Scrap from a cutting table falls into low carts, which a person rolls out by hand. Each cart is an open trough, and this part closes one of its ends.

- The trough is a folded sheet, 1300 mm wide and 165 mm high outside, 3 mm thick. The end is welded to its edges.
- Neighbouring carts are coupled by a bracket 120 mm wide that drops over the top edge in the middle, 32 mm deep. 
- A hand must be able to grip the cart at either end. Pulling three full carts takes about 135 N.
- Hot slag and sharp offcuts fall inside, 100 kg to a cart.
- Yearly need: 720.

This is a flat wall with grips, so it is laser-cut from 3 mm S235 and needs no bend; only the pockets behind the grips are folded. The trough's own edges stiffen it on three sides once it is welded. The same thickness as the trough keeps the weld easy and stands up to offcuts.

Outline is 1300 x 165 mm, flush with the trough. Its corners are rounded by 6 mm, since they pass at shin height. The lower two match the trough's bends, but the trough's side walls end square at the top and stand 2.5 mm past the rounding. After welding, and before the cart is painted, these corners are ground to the same 6 mm, with the end's own edge as the guide. The steel that comes off is the trough's, so the model of the end has only its own rounding.

Two slots of 120 x 30 mm take a hand each. They sit 250 mm either side of the middle, which leaves the coupling bracket's 120 mm free. Above each slot 20 mm of sheet remains as the grip. Each hole costs a pocket besides its cutting time, but a bought handle would stand out into the gap between carts.

Through a plain slot the fingers would close on a raw laser-cut edge and reach into the trough, among hot slag and sharp offcuts. So each slot has its edges rounded by 1 mm on both faces, and a closed pocket of 1.5 mm sheet welded behind it: 140 mm wide, 50 mm deep, and from the top edge 60 mm down. It is welded all round before the end goes onto the trough, and its seam is ground smooth along the top edge.

The pocket's flat top leaves the fingertips 18 mm to bend up behind the grip. Scrap can come to lie on it, so the thumb stays in front of the wall. The pockets begin 180 mm from the middle and the coupling bracket ends at 60 mm, so it still drops in freely. They must face into the trough at both ends, so the cart's designer is asked to turn the second end about.

The part in CadQuery (millimetres):

```python
"""Cart end. Its pockets face into the trough, so the second end of a cart is turned about."""

import cadquery as cq

THIN = 1.52
THICK = 3.04
CART_W = 1300
CART_H = 165
GRIP_PITCH, GRIP_EDGE_R = 500, 1
POCKET_W, POCKET_D, POCKET_Z = 140, 50, (CART_H - 60, CART_H)


def mid(span):
    return (span[0] + span[1]) / 2


def length(span):
    return span[1] - span[0]


def about(width, middle=0):
    return (middle - width / 2, middle + width / 2)


end = (
    cq.Workplane("XZ")
    .center(0, CART_H / 2)
    .rect(CART_W, CART_H)
    .extrude(THICK)
    .edges("|Y")
    .fillet(2 * THICK)  # the trough's walls are ground to the upper corners after welding
)
holes = (
    cq.Workplane("XZ")
    .pushPoints([(x, CART_H - 35) for x in about(GRIP_PITCH)])
    .slot2D(120, 30)  # hand holes
    .extrude(THICK)
)
end = (
    end.cut(holes)
    .faces("|Y")
    .edges(cq.selectors.BoxSelector((-GRIP_PITCH, -2 * THICK, 1), (GRIP_PITCH, THICK, CART_H - 1)))
    .fillet(GRIP_EDGE_R)
)

pocket_centres = [(x, mid(POCKET_Z)) for x in about(GRIP_PITCH)]
pockets = (  # walls of the pockets that keep the fingers from the scrap
    cq.Workplane("XZ")
    .pushPoints(pocket_centres)
    .rect(POCKET_W, length(POCKET_Z))
    .extrude(-POCKET_D)
)
hollows = (
    cq.Workplane("XZ")
    .pushPoints(pocket_centres)
    .rect(POCKET_W - 2 * THIN, length(POCKET_Z) - 2 * THIN)
    .extrude(-(POCKET_D - THIN))  # their backs
)

result = end.union(pockets.cut(hollows))
```
